We need the posts that hold a small robot's load deck above its chassis tray. Each stands upright between the tray's top face and the deck's underside, 87 mm apart. Tray and deck each have a 4.5 mm hole on the post's axis, and both must come off again for service. Two of the posts each stand in a 14 mm wide notch in a circuit board and must not touch it.

Take 200 N straight down on one post, for a load set on the deck's corner, and 15 N sideways at its top from the towing hitch. Indoors and dry. There are four in a robot, so 800 a year.

The length is fixed at 87 mm and both ends must unscrew, so this is a plain round post with an M4 thread in each end. I turn it from 10 mm 6061 bar. That leaves 2 mm to the board's notch on each side.

Load doesn't decide the diameter. 200 N on the 66 mm² round the thread is 3 MPa, and 15 N × 87 mm bends the foot to about 14 MPa. What counts is a broad, square seat on thin sheet and enough wall round the thread, here 3 mm.

The threads are 13 mm deep, more than three diameters, so they hold well in aluminium. Both ends are alike, so the post can't be fitted upside down. A 0.5 mm chamfer takes the sharp edge off each end. At 800 a year a lathe with a collet makes it from bar without any special tooling.

CAD program (FreeCAD, mm):

```python
"""Deck post. Round post between tray and deck, M4 at both ends"""

import FreeCAD as App
import Part
from FreeCAD import Vector

DECK_Z, DECK_T = 148, 3
TRAY_Z = 56
TRAY_T = 2
TRAY_TOP = TRAY_Z + TRAY_T
POST_D, POST_H, POST_THREAD = 10, DECK_Z - DECK_T - TRAY_TOP, 13
LEAD_IN = 0.5

post = Part.makeCylinder(POST_D / 2, POST_H)
rims = [e for e in post.Edges if isinstance(e.Curve, Part.Circle)]
post = post.makeChamfer(LEAD_IN, rims)
post = post.cut(Part.makeCylinder(2, POST_THREAD))
post = post.cut(Part.makeCylinder(2, POST_THREAD, Vector(0, 0, POST_H - POST_THREAD)))

result = post
Part.show(result)
```
